- Carries four suction-cup holders under a stone-slab lifter, and some air parts on top.
- Datum: plate centre, x toward the operator.
- Spacer above: 98 mm foot with a spigot 40 mm wide and 5 mm long; four M8 screws from below on a 72 mm circle, on the x and y axes.
- Holders: each can be set from 178 to 228 mm out, on lines 58 degrees either side of the x axis, in both directions. Each has two flats 18 mm apart on a 22 mm round, a 28 mm rim below and a 32 mm washer above. It must not turn more than 2 degrees.
- Air manifold: M5 at (-19, 74.5) and (35, 74.5).
- Ejector: M4 at x = -16 and 60, y = -71 and -93.
- Load: 600 N down on each of two neighbouring holders.
- Wet, dusty sites. 60 yearly.

All four holder positions and the air parts fit on one flat piece, so I cut it by laser from 8 mm S235, with nothing to weld or align. Four arms, 45 mm wide, reach 256 mm out. A web joins each pair at the ends and carries manifold and ejector, while the waist narrows to 120 mm to save mass.

Each arm has a slot 18.4 mm wide and 72.4 mm long, which gives the holder its 50 mm of travel. The 0.4 mm of play on its flats lets it turn by less than 2 degrees.

The slot's inner end has 26.6 mm of steel left. With the holder fully out, 600 x 61 / (26.6 x 8²/6) = 129 MPa. The critical section is the waist, across the spacer screw nearest the two loaded holders. There 120 - 9 = 111 mm of steel is left, and both holders pull 193 - 36 = 157 mm further out: 1200 x 157 / (111 x 8²/6) = 159 MPa, against a yield of 235.

The roots at waist and web have 20 mm radii. The centre hole is 40.6 mm for the spigot. The six small holes are tapped in a jig, and the plate is zinc-plated.

The part in CadQuery (millimetres):

```python
"""Lower plate."""

from math import cos, radians, sin
import cadquery as cq

PANEL_PLAY = 0.6
BOLT_CIRCLE, BOLT_HOLE = 72, 9
PLATE_T = 8
WAIST_X, WEB_Y, ROOT_R = 60, 155, 20
ARM_ANGLE, ARM_W, ARM_L, ARM_CHAMFER = 58, 45, 256, 10
ARM_ANGLES = [180 + ARM_ANGLE, -ARM_ANGLE, ARM_ANGLE, 180 - ARM_ANGLE]  # far left, near left, near right, far right, as the operator sees them
SLOT_PLAY = 0.4
SLOT_CORNER = 5
SLOT_IN = 178
SLOT_OUT = 228
SPIGOT_D = 40
KEY_D = 22
KEY_FLATS = 18
MANIFOLD_AT = (8, 74.5)
MANIFOLD_SCREWS = [-27, 27]
EJECTOR_AT = (15, -82)
EJECTOR_SCREWS = [(x, y) for x in (-31, 45) for y in (-11, 11)]


def polar(r, angle):
    return cq.Vector(r * cos(radians(angle)), r * sin(radians(angle)), 0)


PLATE_TAPS = [(5, (MANIFOLD_AT[0] + x, MANIFOLD_AT[1])) for x in MANIFOLD_SCREWS] + [(4, (EJECTOR_AT[0] + x, EJECTOR_AT[1] + y)) for x, y in EJECTOR_SCREWS]


def plate_blank():
    along, across, half = polar(1, ARM_ANGLE), polar(1, ARM_ANGLE - 90), ARM_W / 2
    waist = across * half + along * ((WAIST_X - across.x * half) / along.x)
    web = across * -half + along * ((WEB_Y + across.y * half) / along.y)
    tip = [along * (ARM_L - back) + across * side for back, side in ((ARM_CHAMFER, half), (0, half - ARM_CHAMFER), (0, ARM_CHAMFER - half), (ARM_CHAMFER, -half))]
    outline = [(p.x, p.y) for p in (waist, *tip, web)]
    waist_root, web_root = [cq.selectors.NearestToPointSelector((root.x, root.y, PLATE_T / 2)) for root in (waist, web)]
    blank = (
        cq.Workplane("XY")
        .polyline([(0, 0), (WAIST_X, 0), *outline, (0, WEB_Y)])
        .close()
        .extrude(PLATE_T)
        .edges(waist_root + web_root)
        .fillet(ROOT_R)
        .mirror("YZ", union=True)
        .mirror("XZ", union=True)
    )
    slot = (
        cq.Workplane("XY")
        .box(SLOT_OUT - SLOT_IN + KEY_D + SLOT_PLAY, KEY_FLATS + SLOT_PLAY, PLATE_T, centered=(True, True, False))
        .edges("|Z")
        .fillet(SLOT_CORNER)
        .translate(((SLOT_IN + SLOT_OUT) / 2, 0, 0))
    )
    for angle in ARM_ANGLES:
        blank = blank.cut(slot.rotate((0, 0, 0), (0, 0, 1), angle))
    return (
        blank
        .pushPoints([(0, 0)])
        .circle((SPIGOT_D + PANEL_PLAY) / 2)
        .cutBlind(PLATE_T)
        .polarArray(BOLT_CIRCLE / 2, 0, 360, 4)
        .circle(BOLT_HOLE / 2)
        .cutBlind(PLATE_T)
    )


plate = plate_blank()
for d, at in PLATE_TAPS:
    plate = plate.pushPoints([at]).circle(d / 2).cutBlind(PLATE_T)

result = plate
```
